The cam turns with the thigh and winds a spring through a rocker. Datum: the hip axis, with angles counter-clockwise from the lever's arm.

It sits on a 9 mm pivot pin and is joined to a 3 mm lever by two 3 mm rivets at radius 14 mm, ±22°. The rocker's pivot is 36.5 mm from the hip axis, at 104° when the wearer stands; the angle falls as the thigh goes back. Its 13 × 5 mm roller is on a 22 mm arm, toward the lever. The spring (17.4 N/mm, 130 N at rest) bears on the rocker at 17.3 mm.

From 100° to 16° forward of standing the roller must not move. From there to 30° back the torque must rise smoothly from nothing to about 3 N m, at up to 320 N on the roller. In a crouch some 590 N passes from lever to pivot. Life is 5 million strides; we need 20,000 a year, in greased housings.

A roller at up to 320 N for millions of strides needs a hard rim, while the rivet holes are better left tough. C45 allows both: the plate is blanked with stock all round, its rim milled and induction hardened, and the bore then ground to 8.98 mm for a press fit on the pin. It is 5 mm thick, the roller's full width.

The rim is made of arcs:

- R10 about the hip axis, where the roller stands still.
- A hollow R40, tangent to it, over the next 12° of swing. Its slope starts at nothing, so the spring's 130 N of preload doesn't arrive as a jolt.
- A crown R20 to the end of the swing, where 266 N on the roller acts 12.4 mm from the axis: 3.3 N m.
- A nose R3, begun 2° past the end so the roller never reaches it.

A lobe runs out round the rivets with 3.2 mm of metal beyond their holes.

The part in CadQuery (millimetres):

```python
"""Cam."""

import math
import cadquery as cq

TAIL_DROOP = 30  # the spring's axis runs back from the hip axis, so far below level; ROCKER_AT has its x along it
STANDING = -14
EXTENSION = 30
HIP_BACK = STANDING - EXTENSION
ARM_ANGLE = 30
LEVER_AT = TAIL_DROOP - 90 - ARM_ANGLE  # the lever arm's bearing from the spring's axis, with the hip at 0
PIVOT_SEAT = 9
CAM_T, CAM_R, CAM_PAST, CAM_NOSE = 5, 10, 2, 3
CAM_LEAD = STANDING + 16  # the flank begins with the thigh 16 forward of standing, where an unworn leg hangs
HOLLOW_R, HOLLOW_SPAN, CROWN_R = 40, 12, 20  # after the round dwell a hollow arc brings the torque on, and a crowned one carries it
RIVET_D, RIVET_R, RIVET_ANGLE, RIVET_EDGE = 3, 14, 22, 4.8
ROLLER_D = 13
ROCKER_AT = cq.Vector(32.3, 17)
ROCKER_ROLLER = cq.Vector(-11, -19)


def polar(radius, angle, origin=(0, 0)):
    a = math.radians(angle)
    return cq.Vector(origin) + cq.Vector(radius * math.cos(a), radius * math.sin(a))


def bearing_of(way):
    return math.degrees(math.atan2(way.y, way.x))


def turned(point, angle):
    return polar(point.Length, bearing_of(point) + angle)


def roller_on(centre, radius, hip=0):
    """Where the rocker holds the roller's centre as it runs on one arc of the cam, with the hip so far forward. A negative radius is hollow."""
    arm, pitch, way = ROCKER_ROLLER.Length, radius + ROLLER_D / 2, turned(centre, -hip) - ROCKER_AT
    spread = math.degrees(math.acos((arm ** 2 + way.Length ** 2 - pitch ** 2) / (2 * arm * way.Length)))
    return polar(arm, bearing_of(way) + math.copysign(spread, pitch), ROCKER_AT)


def roller_in_cam(centre, radius, hip):
    return turned(roller_on(centre, radius, hip), hip)


DWELL = (cq.Vector(0, 0), CAM_R)
HOLLOW = (polar(CAM_R + HOLLOW_R, bearing_of(roller_in_cam(*DWELL, CAM_LEAD))), -HOLLOW_R)
CROWN = (polar(HOLLOW_R + CROWN_R, bearing_of(roller_in_cam(*HOLLOW, CAM_LEAD - HOLLOW_SPAN) - HOLLOW[0]), HOLLOW[0]), CROWN_R)
RIVETS = [polar(RIVET_R, way * RIVET_ANGLE) for way in (1, -1)]


def belted(circles):
    """The outline that a belt takes round circles (centre, radius), listed counter-clockwise: (start, end, centre, radius) of each arc. A negative radius is hollow."""
    normals = []
    for (a, ra), (b, rb) in zip(circles, [*circles[1:], circles[0]]):
        way = b - a
        normals.append(bearing_of(way) - math.degrees(math.acos(max(-1, min(1, (ra - rb) / way.Length)))))
    return [(normals[k - 1], normals[k - 1] + (normals[k] - normals[k - 1]) % math.copysign(360, circle[1]), *circle) for k, circle in enumerate(circles)]


def outline_of(arcs):
    first, _, centre, radius = arcs[0]
    at = polar(radius, first, centre)
    shape = cq.Workplane("XY").moveTo(at.x, at.y)
    for start, end, centre, radius in arcs:
        a = polar(radius, start, centre)
        if (a - at).Length > 1e-4:
            shape = shape.lineTo(a.x, a.y)
        middle, at = (polar(radius, angle, centre) for angle in ((start + end) / 2, end))
        shape = shape.threePointArc((middle.x, middle.y), (at.x, at.y))
    return shape.close()


def cam_arcs():
    """Dwell, rivet lobe, nose, crown and hollow, counted from the lever's arm."""
    hollow, crown, last = (turned(p, -LEVER_AT) for p in (HOLLOW[0], CROWN[0], roller_in_cam(*CROWN, HIP_BACK - CAM_PAST)))
    flank_start, flank_end, change = bearing_of(hollow), bearing_of(last - crown), bearing_of(hollow - crown)
    dwell, lobe, tip = belted([DWELL, (RIVETS[1], RIVET_EDGE), (polar(CROWN_R - CAM_NOSE, flank_end, crown), CAM_NOSE)])
    return [(flank_start, dwell[1] % 360, *DWELL), lobe, (tip[0], tip[0] + (flank_end - tip[0]) % 360, *tip[2:]),
            (flank_end, change, crown, CROWN_R), (change, flank_start, hollow, -HOLLOW_R)]


result = (
    outline_of(cam_arcs())
    .extrude(CAM_T / 2, both=True)
    .faces(">Z").workplane(origin=(0, 0, 0))
    .hole(PIVOT_SEAT - 0.02)  # ground tight for the pivot pin
    .pushPoints([(p.x, p.y) for p in RIVETS])
    .hole(RIVET_D + 0.1)
)
```
